A digital video unit of 32.5 × 30.5 × 14.5 mm has to ride in the rear bay of a small quadcopter, protected from vibration and crashes. It is centred at x = −48.5 from the stack's centre, x forward. The bay is 20 mm high between two plates. Over the unit, the upper plate's edge draws in from y = ±15.2 at x = −56.5 to about ±13 from x = −48 to −38. Posts of 5 mm stand at (−26.2, ±10.5), and behind the unit an antenna block fills y = ±11.2 from x = −67.1 rearward. The unit runs hot and wants air beneath it. Its USB port and memory card, on the left side, must be reachable. A camera cable arrives from the front, and antenna leads leave to the rear. Make it for 300 aircraft a year, without screws into the unit.

The unit is held by stretch and squeeze alone, so the tray is TPU. The pocket is 32.2 × 30.2 × 14.3 mm, a little under the unit each way. Two lips, 21 mm long, close over its top. The upper plate bears on only the rear 7 mm or so of each, as its edge draws in ahead of there. The rest of the lip holds by its own stiffness, and the plate, 0.8 mm above the unit, bars its way out. Four feet hold it 4.7 mm above the main plate, with an open floor for air.

Two 4.8 mm sleeves grip the posts, and the tail forks round the antenna block with 0.1 mm of bite a side. The tray is 20.2 mm high, so the plates squeeze it tight.

A 16 mm gate on the left gives access to port and card. Each end wall has a 12 mm notch for its cables. Cores from below thin the side walls and leave the pocket's corners to grip. Moulded in two halves, it has no undercut: the core comes up through the open floor and forms the lips' undersides.

The model, in CadQuery:

```python
"""Video tray. A frame that is stretched round the video unit. It is sleeved over the rear middle posts, and its tail forks round the antenna holder."""

import cadquery as cq

BAY_H = 20
FRONT_POST = (26.2, 10.5)
REAR_POST = (-FRONT_POST[0], FRONT_POST[1])
VIDEO_X = -48.5
TAIL_TIP = (-80, 7.4)
POST_D = 5
MOUNT_H = BAY_H + 0.2  # the top plate squeezes the tray as it seats on the posts
SLEEVE_BORE = POST_D - 0.2  # stretched over the posts' knurl, which it also keeps from turning
SLEEVE_D = 8
LEAD_IN = 0.5  # at the mouths of the sleeves
HOLDER_SIDE = 11.2
UNIT_L, UNIT_W, UNIT_H = 32.5, 30.5, 14.5
TRAY_L, TRAY_W, TRAY_H = UNIT_L - 0.3, UNIT_W - 0.3, UNIT_H - 0.2  # the pocket is stretched over the unit
TRAY_Z = 5
TRAY_SECTION = [(16.2, TRAY_Z), (18.3, 6.3), (18.3, 16), (15.8, MOUNT_H)]
TRAY_PLAN = [(-72.5, 12.5), (-65.5, 18.5), (-29.3, 18.5), (-23.9, 13.6)]
TRAY_WALL = 1.6
TRAY_CORES = [[(-71, 11), (-66.2, 11), (-66.2, 16), (-71, 12)], [(-61, 14), (-36, 14), (-36, 16.9), (-61, 16.9)], [(-30.8, 13), (-27.4, 15), (-29.7, 17), (-30.8, 17)]]
TRAY_CORE_H = 16
TRAY_FORK = HOLDER_SIDE - 0.1  # its tail grips the antenna holder
TRAY_SEAT, TRAY_FOOT, TRAY_TRACK = 4.7, (4.6, 4), 18  # the unit stands on four feet, with cooling air under it
LIP_L, LIP_W, LIP_LEAD = 21, 1.8, 0.7  # a lip on each side closes over the unit, and the top plate bears on its rear third
LIP_Z = TRAY_SEAT + TRAY_H
TRAY_PORT = 16  # a gate as high as the cores, for the USB-C plug and the memory card, on the left
TRAY_WAY = (12, 7.6)  # width and sill of the notch in each end wall, for the camera's cable and the antenna's leads


def flipped(points):
    """The same points on the right side."""
    return [(x, -y) for x, y in points]


def backward(points):
    """The same points behind the centre, in the opposite order."""
    return [(-x, y) for x, y in reversed(points)]


def whole(half):
    """A left half outline, drawn toward +X, closed by its mirror image; counter-clockwise."""
    return flipped(half) + [(x, y) for x, y in reversed(half) if y]


def pairs(*places):
    return [(x, side * y) for x, y in places for side in (1, -1)]


def sleeve_bores(body, places, z=0):
    """Bores that grip the posts, with a lead-in at their lower mouths, at height z."""
    mouths = cq.Workplane(cq.Plane((0, 0, z), (1, 0, 0), (0, 0, -1)))
    return body.copyWorkplane(mouths).pushPoints(flipped(places)).cskHole(SLEEVE_BORE, SLEEVE_BORE + 2 * LEAD_IN, 90)


def tray_cores():
    cores = cq.Workplane("XY")
    for points in TRAY_CORES:
        cores = cores.polyline(points).close().polyline(flipped(points)).close()
    port = cq.Workplane("XY").center(VIDEO_X, TRAY_W / 2).rect(TRAY_PORT, TRAY_W / 2).extrude(TRAY_CORE_H)
    return cores.extrude(TRAY_CORE_H).union(port)


rear, front = (VIDEO_X + way * (TRAY_L / 2 + TRAY_WALL) for way in (-1, 1))
plan = [(rear, TRAY_FORK), (TRAY_PLAN[0][0], TRAY_FORK), *TRAY_PLAN, REAR_POST, (front, REAR_POST[1] - SLEEVE_D / 4)]
edge = TRAY_W / 2 - LIP_W
lip = [(edge, LIP_Z), (TRAY_W / 2, LIP_Z), (TRAY_W / 2, MOUNT_H), (edge + LIP_LEAD, MOUNT_H), (edge, MOUNT_H - LIP_LEAD)]
standing = (True, True, False)

section = cq.Workplane("YZ").polyline(TRAY_SECTION + backward(TRAY_SECTION)).close().extrude(TAIL_TIP[0])
feet = (
    cq.Workplane("XY", origin=(VIDEO_X, 0, 0))
    .rarray(TRAY_L + 2 * TRAY_WALL - TRAY_FOOT[0], TRAY_TRACK, 2, 2)
    .rect(*TRAY_FOOT)
    .extrude(TRAY_Z)
)
pocket = cq.Workplane("XY", origin=(VIDEO_X, 0, TRAY_SEAT)).box(TRAY_L, TRAY_W, MOUNT_H, centered=standing)
notches = cq.Workplane("XY", origin=(VIDEO_X, 0, TRAY_WAY[1])).box(2 * TRAY_L, TRAY_WAY[0], MOUNT_H, centered=standing)
lips = (
    cq.Workplane("YZ", origin=(VIDEO_X, 0, 0))
    .polyline(lip).close()
    .polyline(backward(lip)).close()
    .extrude(LIP_L / 2, both=True)
)

tray = (
    cq.Workplane("XY")
    .polyline(whole(plan)).close()
    .extrude(MOUNT_H)
    .pushPoints(pairs(REAR_POST))
    .circle(SLEEVE_D / 2)
    .extrude(MOUNT_H)
    .intersect(section)
)
tray = sleeve_bores(tray, pairs(REAR_POST), TRAY_Z)
tray = tray.union(feet).cut(pocket).cut(notches).cut(tray_cores()).union(lips)

result = tray
```
